- 100,000 a year.
- Purpose: pass heat from two live copper rails into an earthed aluminium floor, and stand 2,500 V AC between them for a minute.
- Datum: centre of the floor, x along it, y across.
- Below: flat floor, 23 mm wide in y and longer than the part, with a 0.9 mm deep gutter along each side.
- Above: rails, which reach x = ±22 and y = -9.3 to +10. The smaller one covers about 250 mm² and passes 50 W.
- Path from a rail round the edge to the floor: at least 3 mm.
- Room: it goes in from above through an opening 27.6 mm wide. Each end wall's inner face is an arc of 26 mm radius, struck from a point 0.6 mm from the centre towards that end. These walls belong to two caps, whose feet rest on the floor, 1.3 mm high, and close round the plate's ends and corners; the seat between them is 50.8 × 25.8 mm with corners of 7.4 mm radius, 0.4 mm clear of the plate all round.
- Chips above run at up to 145 °C; cabinet air falls to -25 °C.

The plate must insulate and still conduct heat, which points to alumina. At 0.6 mm and 24 W/mK, 50 W through 250 mm² costs 50 × 0.0006/(24 × 0.00025) = 5 K. A 0.05 mm polyimide film at 0.2 W/mK would cost 50 K.

A length of 50 mm leaves 3 mm beyond the rails at each end, so the path to the floor is 3 + 0.6 = 3.6 mm. A width of 25 mm leaves 2.5 mm beside the plus rail, and the plate overhangs the floor by 1 mm a side, which adds to the path there.

These paths need a centred plate. One fired 0.5 mm short and pushed against one end of its seat reaches only 49.5 - 25.4 = 24.1 mm towards the other, where the path is 24.1 - 22 + 0.6 = 2.7 mm, which misses the 3 mm. The plate must therefore be laid central to within 0.2 mm, and its glue set before the rails go on. The short plate then keeps 24.75 - 0.2 - 22 + 0.6 = 3.15 mm.

The corners have a 7 mm radius. A square corner would lie 27.4 mm from the point where the end wall's 26 mm arc is struck, and would foul it.

The outline is punched from soft cast tape, which is then fired. Shrinkage scatters by about 1%, or 0.5 mm in the length, so the plate has no holes or steps that need closer limits.

The model, in CadQuery:

```python
"""Insulator. Alumina plate that passes the heat and stands 2500 V between rails and sink."""

import cadquery as cq

INSULATOR_L, INSULATOR_W, INSULATOR_T, INSULATOR_R = 50, 25, 0.6, 7


def insulator_outline(play=0):
    """The insulator seen from above; with play, its seat between the caps."""
    return (
        cq.Sketch()
        .rect(INSULATOR_L + 2 * play, INSULATOR_W + 2 * play)
        .vertices()
        .fillet(INSULATOR_R + play)
        .reset()
    )


plate = cq.Workplane("XY").placeSketch(insulator_outline()).extrude(INSULATOR_T)

result = plate
```
